On each side of a toy robot this piece joins the wheel to the axle and takes its drive from an acetal gear. Distances run outward from the torso's face.

- Axle: 3 mm drawn hexagon bar (h11), ending at 6.7 mm.
- Bearing bore in the torso: 6.2 mm, 3.2 mm deep.
- Driving gear: 18 teeth, module 1.125, 20°, 20.25 mm away, ratio 1:1, teeth from 0.5 to 8.3 mm.
- Wheel: a hexagonal socket, 10.6 mm across flats, from 8.3 to 23.5 mm. The wheel's middle is at 24.8 mm.
- Loads: 16 N on the wheel, 0.12 N m of torque.
- A child pulls the wheel off by hand; this piece should stay on the axle.

Needed: 400,000 a year, for dry and humid rooms alike.

The two grips have to be ranked: the wheel should let go before the axle does. Six ribs, 5.5 mm long and 0.1 mm tight, hold the bar. The wheel's hexagon, 10.64 mm across flats, is tight only over its first 1.8 mm and then tapers by 1°.

Nylon 6 runs well against the acetal gear, but it softens when damp. I estimate that the bar then holds 44 N at its smallest and 95 N at a middling size, while a wheel needs about 30 N dry and 60 N damp. So on the smallest bars a damp wheel may bring the coupler along; that needs testing.

A 6.0 mm sleeve is the journal in the torso, and the steel bar inside it carries the bending. The 13 mm hexagon is hollow, with walls of 1.0 to 1.5 mm at its flats and 1.8 to 2.3 mm at its corners, and the gear is cored from its inner face to a 1.5 mm web, so no section is thick enough to sink. The inner ends of the teeth are bevelled to slide into mesh.

The part in CadQuery (millimetres):

```python
"""Wheel coupler. z runs outward along the axle from the inner ends of the teeth, 0.5 mm outside the torso's face; CASE_HALF and TEAL_X count from the robot's middle."""

import math
import cadquery as cq

WALL = 1.2
DRAFT = 1.0
CORE_DRAFT = 0.6  # posts, ribs and bores
LEAD_IN = 0.3
CRUSH_RIB = (0.2, 1.8, 0.8)  # crest wide and long, and the ramp before it
FLAT_GRIP = 0.04
BAR_PLAY = 0.04
LAND, PEG_LAND, TIP_DRAFT = 2.9, 1.8, 1.5  # sockets and pegs are straight so far and drafted beyond, so that a peg grips only at its root
CASE_HALF = 17
BACKLASH = 0.1
PRESSURE = 20
END_FLOAT = 0.2
OUTPUT_HUB = 6
TEAL_MODULE, TEAL_Z, TEAL_FACE, TEAL_WEB, TEAL_RIM_R, TEAL_X, TEAL_BEVEL = 1.125, 18, 7.8, 1.5, 7.5, 17.5, 0.8  # three teeth to a flat of the bar: both sides mesh in every seat
JOURNAL = 6
JOURNAL_LONG = 3.2
HEX_BAR = 3
SHAFT_LONG = 47.4
STUB, STUB_LONG = 10.6, 13
AXLE_RIB = (5.5, 0.1)  # length and tightness of the ribs that hold the drawn bar (h11); whether they keep a damp coupler on the smallest bars is still to be tested


def tan(degrees):
    return math.tan(math.radians(degrees))


def polar(r, degrees):
    return r * math.cos(math.radians(degrees)), r * math.sin(math.radians(degrees))


JOURNAL_END = CASE_HALF - JOURNAL_LONG - END_FLOAT


def hexagon(flats, z):
    return cq.Workplane("XY", origin=(0, 0, z)).polygon(6, 2 * flats / math.sqrt(3))


def gear_outline(module, teeth):
    """Involute teeth, the first on +x; each flank is the arc through three points of its involute."""
    pitch = module * teeth / 2
    base, tip, root = pitch * math.cos(math.radians(PRESSURE)), pitch + module, pitch - module * 1.25
    thick = module * math.pi / 2 - BACKLASH * module
    unrolled = lambda r: math.tan(math.acos(base / r)) - math.acos(base / r)
    half = lambda r: math.degrees(thick / 2 / pitch + unrolled(pitch) - unrolled(max(r, base)))
    middle = (base + tip) / 2
    sketch = cq.Workplane("XY").moveTo(*polar(root, -half(root)))
    for k in range(teeth):
        a = 360 * k / teeth
        sketch = (
            sketch.lineTo(*polar(base, a - half(base)))
            .threePointArc(polar(middle, a - half(middle)), polar(tip, a - half(tip)))
            .lineTo(*polar(tip, a + half(tip)))
            .threePointArc(polar(middle, a + half(middle)), polar(base, a + half(base)))
            .lineTo(*polar(root, a + half(root)))
            .lineTo(*polar(root, a + 360 / teeth - half(root)))
        )
    return sketch.close()


def turned(profile):
    """Revolves (r, z) corners about the z axis."""
    return cq.Workplane("XZ").polyline(profile).close().revolve(360, (0, 0), (0, 1))


collar, floor, tip = TEAL_X - CASE_HALF - 1.5 * END_FLOAT, SHAFT_LONG / 2 - TEAL_X, TEAL_MODULE * (TEAL_Z / 2 + 1)
end = JOURNAL_END - TEAL_X

gear = gear_outline(TEAL_MODULE, TEAL_Z).extrude(TEAL_FACE)
gear = gear.cut(turned([(tip - 2 * TEAL_BEVEL, 0), (tip + 2 * TEAL_BEVEL, 0), (tip + 2 * TEAL_BEVEL, 2 * TEAL_BEVEL)]))  # the teeth slide into mesh at this end

# collar and journal
collar_r = JOURNAL / 2 + 1.3
journal_tip = JOURNAL / 2 - (-end - collar - LEAD_IN - JOURNAL_LONG) * tan(TIP_DRAFT)
gear = gear.union(
    turned(
        [
            (0, 0),
            (collar_r + collar * tan(CORE_DRAFT), 0),
            (collar_r, -collar),
            (JOURNAL / 2, -collar),
            (JOURNAL / 2, -collar - JOURNAL_LONG),
            (journal_tip, end + LEAD_IN),
            (journal_tip - LEAD_IN, end),
            (0, end),
        ]
    )
)

# hexagon peg for the wheel
flats, shank = STUB + FLAT_GRIP, STUB_LONG - LEAD_IN
gear = (
    gear.union(hexagon(flats, TEAL_FACE).extrude(PEG_LAND))
    .union(hexagon(flats, TEAL_FACE + PEG_LAND).extrude(shank - PEG_LAND, taper=DRAFT))
    .union(hexagon(flats - 2 * (shank - PEG_LAND) * tan(DRAFT), TEAL_FACE + shank).extrude(LEAD_IN, taper=45))
)

gear = gear.cut(turned([(5.3, 0), (TEAL_RIM_R, 0), (TEAL_RIM_R - 0.1, TEAL_FACE - TEAL_WEB), (5.4, TEAL_FACE - TEAL_WEB)]))
hub, room, top = OUTPUT_HUB / 2 - 0.2, STUB / 2 - WALL, TEAL_FACE + STUB_LONG
gear = gear.cut(turned([(hub + 0.1, TEAL_WEB), (room - 0.02 * top, TEAL_WEB), (room, top), (0, top), (0, floor + 1), (hub, floor + 1)]))

# a hole for the hexagon bar, which is straight at its inner end and opens by its draft below
bar, depth = HEX_BAR + BAR_PLAY, floor - LAND - end
gear = (
    gear.cut(hexagon(bar, floor - LAND).extrude(LAND))
    .cut(hexagon(bar + 2 * depth * tan(CORE_DRAFT), end).extrude(depth, taper=CORE_DRAFT))
    .cut(hexagon(HEX_BAR + 2 * LEAD_IN, end).extrude(LEAD_IN + 0.1, taper=45))
)

# ribs along the hole that hold the bar
(crest, _, ramp), (long, crush) = CRUSH_RIB, AXLE_RIB
rib_r = (HEX_BAR - crush) / 2


def section(r):
    return [(r, -crest / 2), (r, crest / 2), (r + 0.4, crest / 2 + 0.4), (r + 0.4, -crest / 2 - 0.4)]


rib = (
    cq.Workplane(cq.Plane((0, 0, floor), (1, 0, 0), (0, 0, -1)))
    .polyline(section(rib_r))
    .close()
    .workplane(offset=long)
    .polyline(section(rib_r))
    .close()
    .workplane(offset=ramp)
    .polyline(section(rib_r + 0.2))
    .close()
    .loft(ruled=True)
)
for k in range(6):
    gear = gear.union(rib.rotate((0, 0, 0), (0, 0, 1), 30 + 60 * k))

result = gear
```
